The hand control of a welding robot has a 10 m lead. When it is not in use, the lead hangs in a coil at the side of the equipment rack, and this part holds the coil.

1. It is fixed to the underside of a level 50 mm square steel tube at the top of the rack, 638 mm above the floor, and reaches out sideways from it.
2. The lead is 8 mm thick. Its nine turns, about 320 mm across, lie side by side and take up to 100 mm, starting 15 mm out from the tube's side.
3. Turns are lifted off and put back with one hand, and must not slide off by themselves.
4. A snagged lead may pull down with 100 N at the outer end.
5. Nothing may cut the lead's jacket or a hand.
6. 200 a year.

A strip with its end turned up does the whole job. It is 40 mm wide, so the turns rest on a flat and not on a thin rod that would kink them. From the tube's side to the inside of the lip there are 131 mm, room for the nine turns with some to spare. The lip stands 44 mm above the strip, well over the 8 mm lead, yet low enough to lift a turn across.

Another 43 mm lies under the tube for the welds.

The thickness is 4 mm. With 100 N at the lip, the moment at the tube's edge is 13 N m and the stress 13,100 / (40 × 4² / 6) = 123 MPa. At 3 mm it would be 218 MPa, close to the yield of S235.

The lip's corners are rounded to 10 mm and the bend to 4 mm inside. After laser cutting and one fold, the strip is tumbled so that no edge stays sharp.

The part in FreeCAD (millimetres):

```python
"""Pendant hook, the way up that it is mounted. y runs outward from the strip's end under the tube: the tube's side is at y = 43, and its underside at z = 4, on the strip's upper face."""

import math
import FreeCAD as App
import Part
from FreeCAD import Vector

DECK_T = 4
HOOK_L = 170
HOOK_W = 40
HOOK_LIP = 40

t, r = DECK_T, 4
x = -HOOK_W / 2
bend = Vector(x, HOOK_L, t + r)
outer = HOOK_L + r + t
inner = HOOK_L + r
top = t + r + HOOK_LIP
diagonal = Vector(0, math.sqrt(0.5), -math.sqrt(0.5))

# Side profile of the strip, the bend and the lip
profile = Part.Wire([
    Part.LineSegment(Vector(x, 0, 0), Vector(x, HOOK_L, 0)).toShape(),
    Part.Arc(Vector(x, HOOK_L, 0), bend + diagonal * (r + t), Vector(x, outer, t + r)).toShape(),
    Part.LineSegment(Vector(x, outer, t + r), Vector(x, outer, top)).toShape(),
    Part.LineSegment(Vector(x, outer, top), Vector(x, inner, top)).toShape(),
    Part.LineSegment(Vector(x, inner, top), Vector(x, inner, t + r)).toShape(),
    Part.Arc(Vector(x, inner, t + r), bend + diagonal * r, Vector(x, HOOK_L, t)).toShape(),
    Part.LineSegment(Vector(x, HOOK_L, t), Vector(x, 0, t)).toShape(),
    Part.LineSegment(Vector(x, 0, t), Vector(x, 0, 0)).toShape(),
])
hook = Part.Face(profile).extrude(Vector(HOOK_W, 0, 0))

# Round the lip's two upper corners
corners = [e for e in hook.Edges
           if abs(e.CenterOfMass.z - top) < 1e-4 and abs(abs(e.CenterOfMass.x) - HOOK_W / 2) < 1e-4]
result = hook.makeFillet(10, corners)
Part.show(result)
```
